Background: the palm target of an emergency stop, fixed on a hinged flap. It also guides the flap's latch. Datum: the flap's centre, z measured from the box's front wall, x toward the catch.

- Flap: seat at z 26.5. Two 2.9 x 9.5 mm tapping screws come from behind at (0, ±12), heads at z 24.5. Two 3.2 mm holes at (±5, 0) run from z 24.7 to 23.
- Latch slide: 10 mm wide, z 24.7 to 29.5, moving 3.7 mm along x. It has slots 3.9 mm wide round x ±5 for guides, and must not lift.
- Its spring, 3.5 mm across, pushes with up to 3.4 N against the guide at x +5.
- The slide carries a cross bar up to z 35, at x 21 to 24 when latched and 17.3 to 20.3 when drawn back.
- A blow of 100 N anywhere on the target.
- Red; 50,000 a year.

The target is a domed cap, 37 mm across, on a hollow stem of 30 mm. The cap overhangs the stem, and the latch's bar has to pass under it when drawn back. The brim therefore lies at z 35.5, half a millimetre above the bar, and the stem ends 2.3 mm short of it.

ABS V0 takes knocks and a clean red surface. The cap is 1.8 mm thick, and stem, bosses and a rib stand under it, so a blow goes straight down into the flap.

The same moulding keeps the latch in place. Two square posts of about 3.4 mm guide the slide in its slots. One is the spring's seat, and both end as round 3 mm pegs in the flap's holes, which take the side load off the screws. A rib 1.4 mm thick ends 0.2 mm above the slide and holds slide and spring down. A notch 10.4 mm wide lets the slide out of the stem.

All of it draws in one direction, in a two-plate mould.

The part in FreeCAD (millimetres):

```python
"""Mushroom."""

from math import radians, sqrt, tan
import FreeCAD as App
import Part
from FreeCAD import Vector

DRAFT = 0.6
PLAY = 0.2
PILOT = 2.3
BOSS = 5.8
FLAP_FLOOR = 23
FLAP_EDGE = 24.7
FLAP_CROWN = 26.4
HEAD_SCREWS, PEG_X, PEG_D = [(0, -12), (0, 12)], 5, 3
PEGS = [(-PEG_X, 0), (PEG_X, 0)]
HEAD_D, HEAD_STEM, HEAD_SKIRT, HEAD_TOP = 37, 30, 35.5, 43  # the mushroom's stem and height
SLIDE_W = 10
SLIDE_TOP = 29.5
POST = PEG_D + 0.4  # the pegs are square where they guide the slide


def rectangle(w, h, x, y, z):
    """A rectangular wire centred on (x, y)."""
    corners = [(-w / 2, -h / 2), (w / 2, -h / 2), (w / 2, h / 2), (-w / 2, h / 2), (-w / 2, -h / 2)]
    return Part.makePolygon([Vector(x + dx, y + dy, z) for dx, dy in corners])


def block(w, h, z0, z1, at=((0, 0),)):
    """Rectangles at z0, narrowing by the draft toward z1."""
    slim = 2 * abs(z1 - z0) * tan(radians(DRAFT))
    return [
        Part.makeLoft([rectangle(w, h, x, y, z0), rectangle(w - slim, h - slim, x, y, z1)], True, True)
        for x, y in at
    ]


def post(d, z0, z1, at):
    """Circles at z0, narrowing by the draft toward z1."""
    height = abs(z1 - z0)
    way = Vector(0, 0, 1 if z1 > z0 else -1)
    return [
        Part.makeCone(d / 2, d / 2 - height * tan(radians(DRAFT)), height, Vector(x, y, z0), way)
        for x, y in at
    ]


def pilot(d, z0, z1, at):
    """A drafted hole from z0, d across at half its depth."""
    return post(d + abs(z1 - z0) * tan(radians(DRAFT)), z0, z1, at)


def turned(*points):
    """A section of (radius, z), revolved."""
    corners = [Vector(x, 0, z) for x, z in points]
    section = Part.Face(Part.makePolygon(corners + corners[:1]))
    return section.revolve(Vector(0, 0, 0), Vector(0, 0, 1), 360)


def dome(inset, foot):
    """The mushroom's cap, so far inside its skin."""
    r, brim, top = HEAD_D / 2 - inset, HEAD_SKIRT + 4 - 0.7 * inset, HEAD_TOP - inset
    edge = r - 0.1
    crown = (edge**2 + (top - brim) ** 2) / (2 * (top - brim))  # radius of the arc, centred on the axis
    middle = Vector(edge / 2, 0, top - crown + sqrt(crown**2 - (edge / 2) ** 2))
    outline = Part.makePolygon([Vector(0, 0, top), Vector(0, 0, foot), Vector(r, 0, foot), Vector(edge, 0, brim)])
    arc = Part.Arc(Vector(edge, 0, brim), middle, Vector(0, 0, top)).toShape()
    section = Part.Face(Part.Wire(outline.Edges + [arc]))
    cap = section.revolve(Vector(0, 0, 0), Vector(0, 0, 1), 360)
    rim = [e for e in cap.Edges if abs(e.CenterOfMass.z - brim) < 1e-3]
    return cap.makeFillet(2.5 - inset, rim)


seat, stem, wall = FLAP_CROWN + 0.1, HEAD_STEM / 2, 1.8
head = turned((stem - 1.5, seat), (stem - 0.3, seat), (stem, HEAD_TOP), (stem - 1.8, HEAD_TOP))
head = head.multiFuse(
    post(BOSS + 0.6, HEAD_TOP, seat, HEAD_SCREWS)
    + block(HEAD_STEM - 2, 1.4, HEAD_TOP, SLIDE_TOP + PLAY)  # rib that keeps slide and spring down
    + block(POST + 0.3, POST + 0.3, HEAD_TOP, FLAP_EDGE, PEGS)
    + post(PEG_D, FLAP_EDGE, FLAP_FLOOR, PEGS)
).removeSplitter()
head = head.common(dome(wall / 2, 0))
head = head.fuse(dome(0, HEAD_SKIRT).cut(dome(wall, HEAD_SKIRT))).removeSplitter()
head = head.cut(
    Part.makeBox(6, SLIDE_W + 2 * PLAY, SLIDE_TOP + PLAY - seat, Vector(stem - 4, -SLIDE_W / 2 - PLAY, seat))
)
for hole in pilot(PILOT, seat, seat + 12.5, HEAD_SCREWS):
    head = head.cut(hole)

result = head.removeSplitter()
Part.show(result)
```
